The thigh of a walking toy swings 6° each way about a steel rod. This is its outer half. Sizes are in mm: (back, down) from the rod's axis, depth outward from the seam.

- Hip rod: 4.0, ends 5.0 deep. The thigh turns on it; both halves together carry a design load of 39 N.
- Behind it, at (12, 0), a link hangs on a second rod. Its eye is 7.2 across and ends 5.1 deep, the link itself 3.8 deep. Seen from the thigh, the eye moves 1.25 up and down. Before the rod is pushed in, the eye must already be in place. The rod's 0.9 point and the eye's 0.7 lead-in still meet when the two are up to 1.65 out of line.
- Screws 2.3 × 6 come through the other half at (−1, 10) and (−1, 29.5). Round each, its seam face has a 4.6 recess, 1.0 deep, to locate this half.
- Shin: two pegs of 2.95 at (−2, 40.5) and (7, 43.5) point inward and carry the lower leg.
- The body is 9.5 above the rod. The arm swings past beyond 13 deep.
- 100,000 a year.

The rod needs a bearing, the link's eye a guide, and the shin a firm hold, all inside one thin shell. Moulded ABS with 1.5 walls gives all three in a single shot, and the rounded thigh narrows outward, so it leaves the mould freely.

- The hub has a 4.1 bore, 5.4 deep, so the rod's end stays 0.4 clear. A lead-in helps the leg on.
- Round the eye stands a slotted guide, 7.6 wide. It starts 4.0 deep, just past the link, and leaves 0.2 round the eye. So the eye hangs at most 1.45 above or below where the rod will arrive at mid-swing, which the rod's point and the eye's lead-in can catch, and still has its 1.25 of travel. At the end of the swing the two could be 1.25 + 1.45 = 2.70 out of line, so the thigh must be held within 0.9° of mid-swing while it goes on.
- Two 3.1 holes low in the wall take the shin's pegs.
- Two posts with 1.85 pilots take the screws. The lower one stands in the knee.

The knee's round cap reaches 12.5 deep, just short of the arm. It is cored from behind to keep the wall even, and the pilot in its post goes 10.5 deep, which leaves 2.0 to the cap's face. At 8 deep, like the upper pilot, it would stop 4.5 short. That lump would be three times the wall and leave a sink mark on the knee.

The part in build123d (millimetres):

```python
"""Left thigh outer. u runs back, v up from the floor and h outward from the seam; the hip rod's axis is at u = -8, v = 100."""

import math
from bisect import bisect
from functools import cache
from itertools import accumulate
from build123d import *

WALL = 1.5
DRAFT = 1.5  # degrees on skins
PIN_DRAFT, BORE_DRAFT = 0.7, 0.6  # degrees on bosses and ribs, and in pilots and seats
SHUT_OFF = 3  # degrees on open ends and windows, where steel shuts on steel
SLOPE = math.tan(math.radians(DRAFT))
COVE = WALL / 2
PILOT_D = 1.85
HEAD_ROOM_D = 4.8
POST_D = 4.5
REGISTER = 1.0
SEAT = 2.3  # from the parting face to the screw's head
LEAD_IN = 0.3
LEG_X, FOOT_X = 19, 21
THIGH = ((48, -15.4, 6, 7.6), (62, -15.8, 6.6, 8), (71, -16.2, 7.6, 8.7), (79, -16.6, 9.4, 9.6), (87, -17, 11, 10.2), (95, -18, 11.4, 10.5),
         (101, -16.8, 11, 10.3), (105, -14.3, 9.6, 8.8), (107.5, -11, 5.5, 6))  # v, front, rear, h
THIGH_FULL = 3
THIGH_GUARD = ((-19, 85), (-13, 85.5), (-7.5, 75), (-13, 72), (-18, 78))
THIGH_STRAKE = ((-10.5, 87), (-5.5, 87), (-4.8, 75), (-7, 75))
THIGH_RIBS = (74.5, 77.2)
KNEE_AT = (-9, 70.5)
KNEE_CAP = ((0, 5), (5.6, 5), (5.5, 10.4), (4.6, 11.6), (2.2, 12.2), (1.8, 11.8), (1.3, 11.8), (1, 12.4), (0, 12.5))
RIB = 1.2
HIP_Y = -8
HIP_Z = 100
LINK_SPAN = 12
ROD_D = 4
ROD_HALF = 24
ROD_RUN_D = 4.1
THIGH_SCREWS, THIGH_PILOTS, THIGH_END = (KNEE_AT, (-9, 90)), (10.5, 8), 52  # the knee's pilot is deeper, to leave no lump under the cap
THIGH_PEGS, THIGH_PEG_D = ((-10, 59.5), (-1, 56.5)), 3
LINK_THICK = 3.6
LINK_EYES = (7.2, 6.4)
EYE_PLAY = 0.2
CRANK_ABOVE_HIP = 24
CRANK_R = 2.5


def even(rows, count):
    """Rows at even steps, on curves that pass through the given ones and never overshoot them."""
    steps = [math.hypot(b[0] - a[0], max(abs(v - u) for u, v in zip(a[1:4], b[1:4]))) for a, b in zip(rows, rows[1:])]
    rates = [[(v - u) / h for u, v in zip(a, b)] for a, b, h in zip(rows, rows[1:], steps)]
    slopes = [rates[0], *([2 * p * q / (p + q) if p * q > 0 else 0 for p, q in zip(a, b)] for a, b in zip(rates, rates[1:])), rates[-1]]
    run, out = [0, *accumulate(steps)], []
    for s in (i * run[-1] / (count - 1) for i in range(count)):
        k = min(bisect(run, s), len(steps)) - 1
        t, h = (s - run[k]) / steps[k], steps[k]
        out.append([(1 + 2 * t) * (1 - t) ** 2 * a + t * (1 - t) ** 2 * h * p + t * t * (3 - 2 * t) * b + t * t * (t - 1) * h * q
                    for a, b, p, q in zip(rows[k], rows[k + 1], slopes[k], slopes[k + 1])])
    return out


def arch(v, u0, u1, high, n, foot, lean):
    """A section at v: half a superellipse from u0 to u1 that starts at h = -foot. It has draft at both sides, and leans along v."""
    half, turns = (u1 - u0) / 2, [k * math.pi / 200 for k in range(201)]
    rise = [0, *(math.sin(t) ** (2 / n) * (high + foot) for t in turns[1:-1]), 0]
    fine = [(u0 + half + (half - SLOPE * (h - foot)) * math.copysign(abs(math.cos(t)) ** (2 / n), math.cos(t)), v + lean * (h - foot), h - foot)
            for t, h in zip(turns, rise)]
    run = [0, *accumulate(math.dist(a, b) for a, b in zip(fine, fine[1:]))]
    spots = [(bisect(run, s := run[-1] * k / 12) - 1, s) for k in range(1, 12)]
    points = [fine[0], *(Vector(fine[i]) + (Vector(fine[i + 1]) - Vector(fine[i])) * ((s - run[i]) / (run[i + 1] - run[i])) for i, s in spots),
              fine[-1]]
    ways = [Vector(-SLOPE, way * lean, way).normalized() * (run[-1] / 12) for way in (1, -1)]
    return Wire([Edge.make_spline(points, ways, parameters=list(range(13)), scale=False), Edge.make_line(fine[-1], fine[0])])


@cache
def hill(rows, wall=0.0):
    """A smooth half body through rows (v, u0, u1, h, n), reaching just past the parting face; n is 2 for an ellipse and 5 for a full section.
    With wall: the room inside it, or with a negative wall the body grown by so much."""
    fine, (v0, v1) = even(rows, 400), (rows[0][0] + max(wall, 0), rows[-1][0] - max(wall, 0))
    if wall:
        def moved(row):
            near = [(r, math.copysign(math.sqrt(wall ** 2 - (r[0] - row[0]) ** 2), wall)) for r in fine if abs(r[0] - row[0]) <= abs(wall)]
            inner, outer = (min, max)[::1 if wall > 0 else -1]
            return row[0], outer(r[1] + w for r, w in near), inner(r[2] - w for r, w in near), inner(r[3] - w for r, w in near), row[4]
        inside = [r for r in fine if v0 + 0.3 < r[0] < v1 - 0.3]
        fine = [r for r in map(moved, [(v0, *inside[0][1:]), *inside[::8], (v1, *inside[-1][1:])]) if r[2] - r[1] > 1 and r[3] > 0.5]
    return Solid.make_loft([arch(*r, 0.5 + wall / 3, SLOPE * (v0 + v1 - 2 * r[0]) / (v1 - v0)) for r in even(fine, 18)])


def prism(outline, h0, h1, draft=PIN_DRAFT):
    """The outline, a face or its corners, drawn from h0 to h1. It narrows toward h1, or widens with a negative draft."""
    face = outline if isinstance(outline, Face) else Face(Wire.make_polygon([(u, v, 0) for u, v in outline]))
    face = (face if face.normal_at().Z * (h1 - h0) > 0 else -face).moved(Pos(0, 0, h0))
    if not draft:
        return Solid.extrude(face, (0, 0, h1 - h0))
    solid = Solid.extrude(face, (0, 0, h1 - h0))
    return solid.draft([f for f in solid.faces() if abs(f.normal_at().Z) < 0.01], Plane((0, 0, h0), z_dir=(0, 0, h1 - h0)), draft)


def slab(u0, u1, v0, v1, h0, h1, draft=PIN_DRAFT):
    return prism([(u0, v0), (u1, v0), (u1, v1), (u0, v1)], h0, h1, draft)


def peg(at, d, h0, h1, draft=PIN_DRAFT):
    """A round peg or bore of diameter d at h0. It narrows toward h1, or widens with a negative draft."""
    place, long = Plane((*at, h0), z_dir=(0, 0, h1 - h0)), abs(h1 - h0)
    return Solid.make_cone(d / 2, d / 2 - long * math.tan(math.radians(draft)), long, place) if draft else Solid.make_cylinder(d / 2, long, place)


def turned(profile, at=(0, 0)):
    """The profile (radius, h), turned about the pull."""
    return Solid.revolve(Face(Wire.make_polygon([(r, 0, h) for r, h in profile])), 360, Axis.Z).moved(Pos(*at))


def funnel(at, d, h, deep):
    """A lead-in of 45 degrees at the mouth h of a bore that goes on toward h + deep."""
    past = math.copysign(0.1, deep)
    return peg(at, d + 2 * abs(deep + past), h - past, h + deep + past, 45)


def panel(outline, rows, proud, h0=0.3):
    """A raised panel that follows the body through rows."""
    return prism(outline, h0, max(r[3] for r in rows) + proud + 1, DRAFT / 2).intersect(hill(rows, -proud)).solids()[0]


def oval(a, b, d):
    """The outline of a slot from a to b."""
    n = Vector(b[1] - a[1], a[0] - b[0]).normalized() * d / 2
    a, b, t = Vector(a), Vector(b), Vector(-n.Y, n.X)
    return Face(Wire([Edge.make_line(a + n, b + n), Edge.make_three_point_arc(b + n, b + t, b - n), Edge.make_line(b - n, a - n),
                      Edge.make_three_point_arc(a - n, a - t, a + n)]))


def hollow(room, keep=()):
    """Takes the room out, all but the bosses and ribs to keep, and trims the shell at the parting face."""
    room = room[0].fuse(*room[1:]) if room[1:] else room[0]
    add(room.cut(*keep) if keep else room, mode=Mode.SUBTRACT)
    add(Solid.make_box(600, 600, 20, Plane((-300, -300, -20))), mode=Mode.SUBTRACT)


def posts(places):
    return [peg(at, POST_D, -REGISTER - 1, 35, -PIN_DRAFT) for at in places]


def head_rooms(places):
    return [peg(at, HEAD_ROOM_D, SEAT, 35, -PIN_DRAFT) for at in places]


def rounded(solid, r, end=-1):
    """A peg or prism, rounded round its highest (-1) or its lowest (0) face."""
    return solid.fillet(r, solid.faces().sort_by(Axis.Z)[end].edges())


def pilots(places, depths):
    """Gives the posts their tips, and cores them for the screws."""
    add([peg(at, POST_D - 0.1, 0.5, -REGISTER) for at in places])
    add([peg(at, PILOT_D, -REGISTER - 1, deep, BORE_DRAFT) for at, deep in zip(places, depths)], mode=Mode.SUBTRACT)


def cap_room(cap, at, wall, coved=False):
    """Cores out a round cap from behind."""
    room = peg(at, 2 * (cap[1][0] - wall - 0.2), -0.45 - wall / 3, cap[3][1] - wall, DRAFT)
    return rounded(room, COVE) if coved else room


def thigh_rows():
    return tuple((*row, THIGH_FULL) for row in THIGH)


def thigh_relief():
    rows = thigh_rows()
    ribs = [panel([(1, v - 0.7), (14, v - 0.7), (14, v + 0.7), (1, v + 0.7)], rows, 0.5, -0.2) for v in THIGH_RIBS]
    return [panel(THIGH_GUARD, rows, 0.5, -0.2), panel(THIGH_STRAKE, rows, 0.5), *ribs, turned(KNEE_CAP, KNEE_AT)]


HIP, LINK_TOP = (HIP_Y, HIP_Z), (HIP_Y + LINK_SPAN, HIP_Z)


def thigh_openings(outer):
    cuts = [slab(-30, 30, 30, THIGH_END, -1, 20, -SHUT_OFF), *(peg(at, THIGH_PEG_D + 0.1, 4, 20, 0) for at in THIGH_PEGS)]
    return cuts if outer else [*cuts, *head_rooms(THIGH_SCREWS), prism(rod_slot(0.5), -1, 20, -PIN_DRAFT)]


def rod_slot(grow):
    """The rear rod's way through the swinging thigh."""
    return oval(*((LINK_TOP[0], HIP_Z + s * LINK_SPAN * CRANK_R / CRANK_ABOVE_HIP) for s in (-1, 1)), ROD_D + grow)


@cache
def make_left_thigh_outer():
    with BuildPart() as shell:
        add([hill(thigh_rows()), *thigh_relief()])
        # screw posts, the hip's hub, and the guide of the link's eye
        rim, room = FOOT_X - LEG_X + LINK_THICK / 2 + EYE_PLAY, LINK_EYES[0] + 2 * EYE_PLAY - ROD_D
        guide = prism(rod_slot(room + 2 * RIB + 0.6), rim, 30, -PIN_DRAFT).cut(prism(rod_slot(room), rim - 1, 31, BORE_DRAFT))
        hollow([hill(thigh_rows(), WALL), cap_room(KNEE_CAP, KNEE_AT, WALL)],
               [*posts(THIGH_SCREWS), peg(HIP, ROD_RUN_D + 2.6, -2, 30, -PIN_DRAFT), guide])
        add([*thigh_openings(True), peg(HIP, ROD_RUN_D, ROD_HALF - LEG_X + 0.4, -1, -BORE_DRAFT), peg(HIP, ROD_D - 0.6, 0, 8.5)], mode=Mode.SUBTRACT)
        add(funnel(HIP, ROD_RUN_D + 0.1, 0, LEAD_IN), mode=Mode.SUBTRACT)
        pilots(THIGH_SCREWS, THIGH_PILOTS)
    return shell.part


result = make_left_thigh_outer()
```
